- One of two side members of a robot's lower arm. It runs on the shoulder's right-hand bearing and encloses the elbow's drive chain.
- Datum: shoulder axis; x toward the elbow axis at 665, y up, distances outward (-z) from the arm's middle.
- Forearm swings inside 42, but folded between the members its mast clamp reaches 43 at x = 388, and its tube's collar 43.5 beside the drum, from x = -71 outward; turret housing begins at 110.
- Shoulder: a bearing plate, 160 mm across, seats at 92 and ends at 108, with six M5 on radius 72.5, every 50° from 55°.
- Chain: 81 mm over both strands, 65 to 82 out; sprockets from 70 to 92.
- Elbow: bearing 40 x 68 x 15 from 44.5, free to float. An outer cap seats at 102, its 96.9 mm spigot in the channel's round end, with two 8 mm dowels on radius 55.5 at ±70° and four M5 at ±35° and ±105°.
- Chain tensioner: seats at 62, two M8 at x = 486 and 514, y = 23.
- Cross web: 12 mm plate edge at 44, y = -55, M6 at x = 125, 210, 295, 380.
- Cover: 4 mm sheet, seats at 102, M5 at x = 152, 245, 338, 431, 524, y = ±55.
- Loads: 1 kN at the elbow, 1 kN chain pull.
- Outdoors; 12 a year.

The chain needs a closed channel and both axes must stay parallel, so the member is one piece, routed from 6061 plate on both sides.

The channel is 97 mm wide and clears the chain by 8 mm a side. Its floor is 8 mm thick. At the tensioner and the elbow it rises to 18 mm, for the M8 threads and for the bearing's seat, which is 0.3 mm deeper than the bearing needs so that its ring can float.

At the shoulder the member widens to a 170 mm drum with a recess for the bearing plate. The chain leaves through the drum's side, so the bearing can't be seated in the member itself. Beyond the drum the rim drops from 108 to 102 mm, which makes room for a cover.

A drum with its whole inner face at 44 is too close to the folded forearm: the tube's collar passes it with only 0.5 mm, and a tilt of 0.04° at the elbow closes that. So this face is milled back by 2 mm, from 44 to 46, wherever x is below -60. That leaves the collar 2.5 mm, which takes a tilt of 0.19° to close, and the drum's floor is still 6 mm thick there. The left member's drum is just as close to the collar, so its designer is asked for the same relief.

The walls are 13.5 mm thick because the web's M6 screws sink into the lower one. Their 11 mm counterbores leave just 1 mm to the channel. Strength is no issue: 1 kN over the 265 mm beyond the web gives about 3 MPa, and under 10 MPa at the web's last screw, where the counterbore thins the wall.

The model, in build123d:

```python
"""Right arm member."""

import functools
import math
from build123d import *

def circle_of(count, radius, start=0, centre=(0, 0)):
    """Spots evenly spaced on a circle."""
    return [polar(radius, start + 360 * k / count, centre) for k in range(count)]


def polar(radius, angle, centre=(0, 0)):
    return (centre[0] + radius * math.cos(math.radians(angle)), centre[1] + radius * math.sin(math.radians(angle)))


def grid(firsts, seconds):
    return [(a, b) for a in firsts for b in seconds]


def both(value):
    return (-value, value)


TIGHT = 0.01  # bearing seats k5 and N7
SLIDING = 0.01  # seats g6 and G7 of the bearing rings that float
DRUM_R = 85
LEFT, RIGHT = 1, -1
OUTPUT_BOLTS, OUTPUT_PINS = circle_of(12, 54, 15), circle_of(3, 34)
FLANGE_FACE = 64
FLANGE_R = 62
REDUCER_R = 75
DRUM_BEARING_AT = 94
LOWER_ARM = 665
ARM_R = 62
ARM_IN = 44
ARM_FLOOR = 52
ARM_RIM = 102
ARM_OUT = 108
CHANNEL = 48.5
ARM_COVER_SCREWS = grid([152 + 93 * k for k in range(5)], both(55))
CAP_PINS = [polar(55.5, a) for a in both(70)]
CAP_SCREWS = [polar(55.5, a) for a in (-105, -35, 35, 105)]
DRUM_PLATE_R, DRUM_PLATE_AT, DRUM_PLATE_SCREWS = 80, DRUM_BEARING_AT - 2, [polar(72.5, a) for a in range(55, 306, 50)]
WEB = 12
WEB_BOLTS = (125, 210, 295, 380)
WEB_Y = -ARM_R + WEB / 2 + 1
ARM_CABLE_HOLE = (118, 0)
SHOE_X = 500
SHOE_FACE = 11
SHOE_SCREWS = grid((SHOE_X - 14, SHOE_X + 14), (SHOE_FACE + 12,))
ELBOW_BEARING_AT = 44.5
ELBOW_FLOOR = 62
ELBOW_FLOAT = 0.3
ELBOW_HEAD_R = 31
ELBOW_PINS, ELBOW_BOLTS = circle_of(3, 46), [spot for start in (30, 60, 90) for spot in circle_of(3, 46, start)]
ELBOW_REDUCER_R = 57
ELBOW_REDUCER_Z = (60, 116, 130)
WAYS = {"+X": (1, 0, 0), "-X": (-1, 0, 0), "+Y": (0, 1, 0), "-Y": (0, -1, 0), "+Z": (0, 0, 1), "-Z": (0, 0, -1)}
PITCH = {3: 0.5, 4: 0.7, 5: 0.8, 6: 1, 8: 1.25, 10: 1.5, 16: 1.5, 20: 1.5}
CLEARANCE = {3: 3.4, 4: 4.5, 5: 5.5, 6: 6.6, 8: 9, 10: 11}
COUNTERBORE = {3: 6.5, 4: 7.8, 5: 9.5, 6: 11, 8: 14.5, 10: 17.5}
DOWN = (Align.CENTER, Align.CENTER, Align.MAX)
CUT = Mode.SUBTRACT


def on(face, level, spots=((0, 0),)):
    """Places on a face that looks along an axis; spots give the two other coordinates, in the order x, y, z."""
    k = "XYZ".index(face[1])
    return [Location(Plane((*spot[:k], level, *spot[k:]), x_dir=(0, 1, 0) if k == 0 else (1, 0, 0), z_dir=WAYS[face])) for spot in spots]


def around(spots, centres):
    return [(a + u, b + v) for u, v in centres for a, b in spots]


def chained(arcs):
    """A face from arcs (start, middle, end) or corners (one point), joined by straight lines."""
    with BuildSketch(mode=Mode.PRIVATE) as sketch:
        with BuildLine():
            for arc, following in zip(arcs, arcs[1:] + arcs[:1]):
                if len(arc) == 3:
                    ThreePointArc(*arc)
                if (Vector(arc[-1]) - Vector(following[0])).length > 1e-6:
                    Line(arc[-1], following[0])
        make_face()
    return sketch.sketch


def outline(*corners):
    """A polygon through corners (a, b) or (a, b, radius)."""
    points, arcs = [Vector(c[:2]) for c in corners], []
    for k, (corner, here) in enumerate(zip(corners, points)):
        if len(corner) == 2 or not corner[2]:
            arcs.append((here,))
            continue
        back, ahead = (points[k - 1] - here).normalized(), (points[(k + 1) % len(points)] - here).normalized()
        half = math.acos(back.dot(ahead)) / 2
        run, rise = corner[2] / math.tan(half), corner[2] / math.sin(half) - corner[2]
        arcs.append((here + back * run, here + (back + ahead).normalized() * rise, here + ahead * run))
    return chained(arcs)


def wrap(*circles):
    """The line of a belt that runs anticlockwise round circles (a, b, radius); a negative radius bends it inward."""
    normals = [math.degrees(math.atan2(q[1] - p[1], q[0] - p[0]) - math.acos((p[2] - q[2]) / math.dist(p[:2], q[:2]))) for p, q in zip(circles, circles[1:] + circles[:1])]
    arcs = []
    for k, (a, b, radius) in enumerate(circles):
        sweep = (normals[k] - normals[k - 1]) % 360 - (360 if radius < 0 else 0)
        arcs.append(tuple(polar(radius, normals[k - 1] + sweep * t, (a, b)) for t in ((0, 0.5, 1) if radius else (0,))))
    return chained(arcs)


def panel(a0, a1, b0, b1, radius=0):
    return outline((a0, b0, radius), (a1, b0, radius), (a1, b1, radius), (a0, b1, radius))


def disc(radius, centre=(0, 0)):
    with BuildSketch(mode=Mode.PRIVATE) as sketch:
        with Locations(centre):
            Circle(radius)
    return sketch.sketch


def slab(sketch, start, end, axis="Z", mode=Mode.ADD):
    """Extrudes a sketch along an axis; it is drawn in the two other coordinates, in the order x, y, z."""
    plane = {"X": Plane.YZ.offset(start), "Y": Plane.XZ.offset(-start), "Z": Plane.XY.offset(start)}[axis]
    extrude(plane * sketch, amount=end - start, dir=WAYS["+" + axis], mode=mode)


def turned(*corners, place=Location(), mode=Mode.ADD):
    """Revolves corners (radius, z) or (radius, z, chamfer) about z."""
    points = []
    for k, corner in enumerate(corners):
        here = Vector(corner[:2])
        others = [Vector(corners[k - 1][:2]), Vector(corners[(k + 1) % len(corners)][:2])]
        points += [(here + (other - here).normalized() * corner[2],) for other in others] if len(corner) == 3 else [(here,)]
    revolve(place * (Plane.XZ * chained(points)), Axis.Z.located(place), mode=mode)


def holes(places, diameter, depth):
    with Locations(*places):
        Cylinder(diameter / 2, depth, align=DOWN, mode=CUT)


def clear(places, size, depth, head=0):
    """Clearance holes for screws, counterbored by head."""
    holes(places, CLEARANCE[size], depth)
    if head:
        holes(places, COUNTERBORE[size], head)


def tapped(places, size, depth):
    """Blind threads, drilled deeper than they are tapped; a thread right through is a hole of its size."""
    holes(places, size, depth)
    holes(places, round((size - PITCH[size]) * 20) / 20, depth + 2.5 * PITCH[size])


def seat(place, diameter, depth):
    """A bored seat with its lead-in."""
    radius = diameter / 2
    turned((0, 0), (radius + 0.5, 0), (radius, -0.5), (radius, -depth), (0, -depth), place=place, mode=CUT)


PIECES = {}
BAR = "aluminium 6061-T6"
GREY = "#2f3032 paint"


def listed(function, **words):
    PIECES[function.__name__.removeprefix("make_").replace("_", " ").capitalize()] = words
    return functools.cache(function)


def made(material, finish, **words):
    return lambda function: listed(function, folder=function.__name__.removeprefix("make_"), material=material, finish=finish, **words)


REDUCER_FRONT = FLANGE_FACE + 4
DRIVE_JOURNAL_END, ELBOW_JOURNAL_END, OUTPUT_SINK = ELBOW_BEARING_AT + 12, ELBOW_BEARING_AT + 15, 12


def arm_member(side):
    elbow = (LOWER_ARM, 0)
    with BuildPart() as part:
        slab(wrap((0, 0, DRUM_R), (66.6, -ARM_R - 14, -14), (*elbow, ARM_R), (66.6, ARM_R + 14, -14)), ARM_IN, ARM_OUT)
        slab(panel(0, LOWER_ARM + ARM_R + 1, -DRUM_R, DRUM_R) - disc(DRUM_R + 0.5), ARM_RIM, ARM_OUT, mode=CUT)
        tapped(on("+Z", ARM_RIM, ARM_COVER_SCREWS), 5, 12)
        clear(on("+Z", ARM_RIM, grid(WEB_BOLTS, (WEB_Y,))), 6, ARM_RIM - ARM_IN, 42)
        if side == LEFT:  # bolted to the shoulder reducer; carries the elbow reducer and the harness
            floor = ELBOW_REDUCER_Z[0]
            seat(on("-Z", ARM_IN, [elbow])[0], 68 - 2 * TIGHT, DRIVE_JOURNAL_END - ARM_IN)
            holes(on("+Z", floor, [elbow]), 2 * ELBOW_HEAD_R + 1, floor - ARM_IN)
            seat(on("+Z", ARM_RIM, [elbow])[0], 2 * ELBOW_REDUCER_R + 0.1, ARM_RIM - floor)
            clear(on("-Z", ARM_IN, around(ELBOW_BOLTS, [elbow])), 8, floor - ARM_IN, 8)
            holes(on("-Z", ARM_IN, around(ELBOW_PINS, [elbow])), 7.98, floor - ARM_IN)
            slab(panel(100, LOWER_ARM - 66, -CHANNEL, CHANNEL, 12), ARM_FLOOR, ARM_RIM, mode=CUT)
            holes(on("+Z", ARM_OUT), 2 * REDUCER_R + 3, ARM_OUT - REDUCER_FRONT + 1)
            seat(on("+Z", REDUCER_FRONT - 1)[0], 2 * FLANGE_R + 0.1, REDUCER_FRONT - 1 - FLANGE_FACE)
            clear(on("-Z", ARM_IN, OUTPUT_BOLTS), 10, FLANGE_FACE - ARM_IN)
            holes(on("-Z", ARM_IN, OUTPUT_BOLTS), 21, OUTPUT_SINK)
            holes(on("-Z", ARM_IN, OUTPUT_PINS), 11.98, FLANGE_FACE - ARM_IN)
            holes(on("+Z", ARM_FLOOR, [ARM_CABLE_HOLE]), 15, ARM_FLOOR - ARM_IN)
        else:  # runs on the shoulder's right-hand bearing; carries the chain. Its elbow bearing floats
            seat(on("-Z", ARM_IN, [elbow])[0], 68 + 2 * SLIDING, ELBOW_JOURNAL_END + ELBOW_FLOAT - ARM_IN)
            holes(on("+Z", ELBOW_FLOOR, [elbow]), 60, ELBOW_FLOOR - ARM_IN)
            slab(wrap((0, 0, CHANNEL), (*elbow, CHANNEL)), ELBOW_FLOOR, ARM_OUT, mode=CUT)
            for start, end in ((0, SHOE_X - 30), (SHOE_X + 30, LOWER_ARM - 45)):
                slab(panel(start, end, -CHANNEL, CHANNEL, 12), ARM_FLOOR, ELBOW_FLOOR, mode=CUT)
            holes(on("+Z", ELBOW_FLOOR, SHOE_SCREWS), 8, ELBOW_FLOOR - ARM_IN)
            tapped(on("+Z", ARM_RIM, around(CAP_SCREWS, [elbow])), 5, 12)
            holes(on("+Z", ARM_RIM, around(CAP_PINS, [elbow])), 7.98, 13)
            seat(on("+Z", ARM_OUT)[0], 2 * DRUM_PLATE_R + 0.06, ARM_OUT - DRUM_PLATE_AT)
            holes(on("+Z", ARM_OUT), 132, ARM_OUT - ARM_FLOOR)
            tapped(on("+Z", DRUM_PLATE_AT, DRUM_PLATE_SCREWS), 5, 12)
            slab(panel(-DRUM_R - 1, -60, -DRUM_R, DRUM_R), ARM_IN, ARM_IN + 2, mode=CUT)  # clears the collar of the folded forearm
            mirror(about=Plane.XY, mode=Mode.REPLACE)
    return part.part


@made(BAR, GREY)
def make_right_arm_member():
    return arm_member(RIGHT)


result = make_right_arm_member()
```
